This bar is the root of both forks on a 1,400 kg stacker. Datum: fork face x = 0, centre plane y = 0, floor z = 0, forks down.

Each fork is centred at y = ±195, 180 wide, top at z = 90, with two 12 mm ribs centred 79 either side of its middle, from z = 20 to 75. Two doublers under its top sheet, 50 wide, end on the bar too, 25 to 75 either side of its middle and from z = 75 to 85. It brings 4.1 kN·m. The load leaves through two 20 mm cheeks behind, at y = ±192 to ±212, which also need a seat on top at z = 215. Backrest uprights stand at the same height, outer faces at y = ±285. A face plate starts at z = 150 between y = ±105.

The truck's legs, 134 wide and 70 high, stay on the floor under each fork. A safety scanner in the middle looks forward between z = 75 and 110. A sensor lead with its plug on passes at y = ±170 to ±184, just under the fork's 5 mm top sheet. Stay ahead of x = 55. We build 300 a year.

Everything here meets in one plane, so I cut it as one profile from S355 plate, 50 mm thick. That is flame-cutting work, and at this number it needs no pattern or die.

A fork's moment arrives as a pull at its top and a push of about 45 kN through each rib. The legs force an arch under each fork, so the ribs push on two feet, each 63 wide, beside it. The push acts about 35 mm below the arch: 1.6 kN·m, or 60 MPa at 50 thick. At half the thickness it would be four times that.

The arches are 144 wide and 75 high, 5 mm clear of the legs. Shoulders rise to z = 215 where the cheeks sit, which gives each a weld 50 long on top and 140 down the back. Between them the bar drops to 150 for the face plate. A bay 120 wide and 110 high lets the scanner look through, and a 14 mm slot beside each fork's middle passes the lead.

CAD program (CadQuery, mm):

```python
"""Low bar. Seen from the rear: x, y and z here are the truck's y, z and x. Each fork, its ribs and its doublers are butt-welded to its front over their whole depth."""

import cadquery as cq

BASE_LOW, BASE_TOP = 20, 70
TRACK = 195  # centre plane to the middle of a leg and of its fork
LEG_INSIDE = 94
LEG_BAR_T = 20
LEG_HALF = LEG_INSIDE / 2 + LEG_BAR_T
FORK_W = 180
FORK_T = 5
FORK_R = 10
FORK_TOP = 90
RIB_ROOT_Z = BASE_LOW
DOUBLER_W = 50
DOUBLER_OUT = FORK_W / 2 - FORK_T - FORK_R  # from the fork's middle
FRAME_D = 50
LOW_BAR_H = 60
CARRIAGE_HALF, LOW_BAR_TOP = TRACK + FORK_W / 2, FORK_TOP + LOW_BAR_H
ARCH_GAP, EYE_BAY_HALF, EYE_BAY_TOP = 5, 60, 110  # the low bar straddles the legs, and the fork scanner looks through it
ARCH_TOP = BASE_TOP + ARCH_GAP
HEEL_OUT, HEEL_TOP, SHOULDER_Y, SHOULDER_Z = 45, 110, 180, 215  # the low bar's ends, which back the forks and carry the cheeks
SHOULDER_FOOT = SHOULDER_Y - (SHOULDER_Z - LOW_BAR_TOP)
LEAD_NOTCH = 14
LEAD_TUBE_Y = TRACK - DOUBLER_OUT + DOUBLER_W
SIDES = (-1, 1)


def span(u0, u1, v0, v1, radius):
    """A block of the frame's depth between its edges, with rounded corners."""
    return (
        cq.Workplane("XY")
        .center((u0 + u1) / 2, (v0 + v1) / 2)
        .rect(abs(u1 - u0), abs(v1 - v0))
        .extrude(FRAME_D)
        .edges("|Z")
        .fillet(radius)
    )


arch, heel = LEG_HALF + ARCH_GAP, CARRIAGE_HALF + HEEL_OUT
half = [(heel, RIB_ROOT_Z), (heel, HEEL_TOP), (CARRIAGE_HALF, SHOULDER_Z - 30), (CARRIAGE_HALF, SHOULDER_Z), (SHOULDER_Y, SHOULDER_Z), (SHOULDER_FOOT, LOW_BAR_TOP)]
bar = (
    cq.Workplane("XY")
    .polyline(half + [(-u, v) for u, v in reversed(half)])
    .close()
    .extrude(FRAME_D)
    .edges(cq.selectors.BoxSelector((-SHOULDER_FOOT - 1, LOW_BAR_TOP - 1, 1), (SHOULDER_FOOT + 1, LOW_BAR_TOP + 1, FRAME_D - 1)))
    .fillet(20)
    .cut(span(-EYE_BAY_HALF, EYE_BAY_HALF, 0, EYE_BAY_TOP, 10))
)
for s in SIDES:
    bar = bar.cut(span(s * TRACK - arch, s * TRACK + arch, 0, ARCH_TOP, 6))
    bar = bar.cut(span(s * LEAD_TUBE_Y, s * (LEAD_TUBE_Y + LEAD_NOTCH), 0, FORK_TOP - FORK_T, 4))  # for the tip sensor's lead

result = bar
```
